A toy robot's claw arm is split lengthwise. The outer half exists; please draw the half that closes it. Origin on the arm's pivot; x toward the claw, y up, z from the seam into your half; mm.

At the seam, your outline must match the outer half's. The forearm runs from x 6.3, ±7.5 high, to x 20.5, ±5 high, its long edges bowed out 0.5 halfway. The claw is a ring about x 25.4, 14 outside and 6.8 inside, with a mouth 3.8 wide at the front, its corners rounded to 1.1.

The outer half carries the whole pivot ring, radius 5.7 about y and 5.8 high, which also fills your side. It turns between the shoulder's seats, which reach out to radius 5.9, so behind x 6 keep within the ring's height. From it a tongue 4 wide, rounded at x 9.8, reaches z 1.8. A peg 1.6 across stands at x 20, 1.5 high. A 2 × 5 screw, head 3.8 across, goes in from your side at x 7.8 and needs 4 mm in the tongue.

Stay within z 5, since the other arm swings close by. Children pull the claw with 20 N. Two per toy, 400,000 a year.

With the pivot on the other half, this one only has to close the arm and keep the claw's halves together under a 20 N pull. It is an ABS moulding that draws straight off the seam.

Its rear is cut to a 5.8 mm radius, 0.1 mm clear of the pivot ring. A slot takes the tongue and a small hole the wrist peg, so both ends are located. One screw is not enough, though. The peg sits loose, and 20 N that prises the claw's halves apart turns this one about its rear edge at x 5.8: 20 × (25.4 − 5.8) / (7.8 − 5.8) = 196 N on the screw. Even if that holds, the forearm (about 40 mm⁴, ABS at 2200 MPa) bends 20 × 17.6³ / (3 × 2200 × 40) = 0.4 mm, and the claw gapes. So the seam must also be cemented to the outer half, from x 18 to the prongs' tips, before arms are made. The screw's head sits in a 4.2 mm well at z 2.8. That leaves a 1 mm floor over the tongue and lets the 5 mm screw reach 4 mm into it.

The claw is 3.3 mm deep and the forearm 3.2, with bevelled edges for small hands. A raised plate, up to 4.5 mm, surrounds the screw where the material is needed. The forearm is hollowed 2 mm deep behind it to limit sink marks, which leaves 2.5 mm under the plate's face. The wrist and the claw's prongs, 3.6 mm wide and 3.3 deep, stay solid and may sink slightly.

The part in CadQuery (millimetres):

```python
"""Inner arm half."""

import cadquery as cq

THIN = 1.2  # inner walls and small pieces
GAP = 0.1  # between mouldings that fit into each other
PASS_D = 2.3
BOSS_D = 4.2
WELL_D = 4.4
ROOT_R, ROOT_H = 5.7, 5.8
FOREARM_X, FOREARM_HIGH, FOREARM_BELLY = (6.3, 20.5), (7.5, 5), 0.5
FOREARM_FLAT, FOREARM_HALF, FOREARM_BEVEL = 1.8, 3.3, 2.1
PLATE_HIGH, PLATE_TIP, PLATE_HALF, ELBOW_R = (4.9, 2.2), 18.6, 4.5, 3
ELBOW_X = 7.8
ELBOW_SEAT = 2.8
ELBOW_SPIGOT = 1.8
CLAW_X, CLAW_D, CLAW_BORE, CLAW_MOUTH, CLAW_CHAMFER = 25.4, 14, 6.8, 3.8, 0.8
WRIST_X, WRIST_PEG = 20, (1.6, 1.5)


def boss(at, d, zs, draft=0):
    """A round boss, or the core pin of a hole, d across at zs[0]."""
    return cq.Workplane("XY", origin=(*at, zs[0])).circle(d / 2).extrude(zs[1] - zs[0], taper=draft)


def forearm_outline(inset_x, inset_y, z=0):
    (rear, wrist), (high, low) = FOREARM_X, (h - inset_y for h in FOREARM_HIGH)
    rear += inset_x
    middle, belly = (rear + wrist) / 2, (high + low) / 2 + FOREARM_BELLY
    return (
        cq.Workplane("XY", origin=(0, 0, z))
        .moveTo(rear, -high)
        .threePointArc((middle, -belly), (wrist, -low))
        .lineTo(wrist, low)
        .threePointArc((middle, belly), (rear, high))
        .close()
    )


def plate_outline(inset, z=0):
    """The raised plate on a forearm's side, round at the elbow."""
    rear, tip, (high, low), neck = FOREARM_X[0] + 0.2 + inset, PLATE_TIP - inset, (h - inset for h in PLATE_HIGH), ELBOW_R - 0.2 - inset
    middle, belly = (rear + tip) / 2, (high + low) / 2 + FOREARM_BELLY
    return (
        cq.Workplane("XY", origin=(0, 0, z))
        .moveTo(rear, -high)
        .threePointArc((middle, -belly), (tip, -low))
        .lineTo(tip, low)
        .threePointArc((middle, belly), (rear, high))
        .lineTo(rear, neck)
        .threePointArc((ELBOW_X - ELBOW_R + inset, 0), (rear, -neck))
        .close()
    )


def claw_outline(inset, z=0):
    return (
        cq.Sketch()
        .circle(CLAW_D / 2 - inset)
        .circle(CLAW_BORE / 2 + inset / 2, mode="s")
        .push([(CLAW_D / 2, 0)])
        .rect(CLAW_D, CLAW_MOUTH + inset, mode="s")
        .reset()
        .vertices()
        .fillet(1.1 - inset / 2)
        .reset()
        .moved(cq.Location(cq.Vector(CLAW_X, 0, z)))
    )


def arm_half():
    """What the two halves of an arm share: forearm, side plate and claw."""
    levels = ((0, 0), (FOREARM_HALF - CLAW_CHAMFER, 0.05), (FOREARM_HALF, 0.7))
    claw = cq.Workplane("XY").placeSketch(*[claw_outline(inset, z) for z, inset in levels]).loft(ruled=True)

    levels = ((0, 0), (PLATE_HALF - 0.5, 0.07), (PLATE_HALF, 0.45))
    plate = cq.Workplane(obj=cq.Solid.makeLoft([plate_outline(inset, z).val() for z, inset in levels], True))

    levels = ((0, 0, 0), (FOREARM_FLAT, 0.05, 0.05), (FOREARM_HALF - 0.1, 0.1, FOREARM_BEVEL))
    forearm = cq.Workplane(obj=cq.Solid.makeLoft([forearm_outline(x, y, z).val() for z, x, y in levels], True))

    depth = FOREARM_FLAT + 0.2
    pocket = (
        forearm_outline(THIN, THIN + 0.6)
        .extrude(depth)
        .cut(boss((ELBOW_X, 0), 2 * (ELBOW_R + 0.2), (0, depth)))
        .cut(boss((CLAW_X, 0), CLAW_D + 1, (0, depth)))
    )
    return forearm.union(plate).union(claw).cut(pocket)


def elbow_tongue(grow, depth):
    """Ties the root to the screw's boss across the seam."""
    width = BOSS_D - 0.2 + 2 * grow
    return cq.Workplane("XY").center(ELBOW_X - 2, 0).slot2D(4 + width, width).extrude(depth, taper=2)


def make_inner_arm():
    root = cq.Workplane("XZ").circle(ROOT_R + GAP).extrude(ROOT_H, both=True)
    return (
        arm_half()
        .cut(root)
        .cut(elbow_tongue(GAP / 2, ELBOW_SPIGOT))
        .cut(boss((WRIST_X, 0), WRIST_PEG[0] + GAP, (0, WRIST_PEG[1] + 0.3), 2))
        .cut(boss((ELBOW_X, 0), PASS_D, (0, ELBOW_SEAT)))
        .cut(boss((ELBOW_X, 0), WELL_D - 0.2, (ELBOW_SEAT, ROOT_R)))
    )


result = make_inner_arm()
```
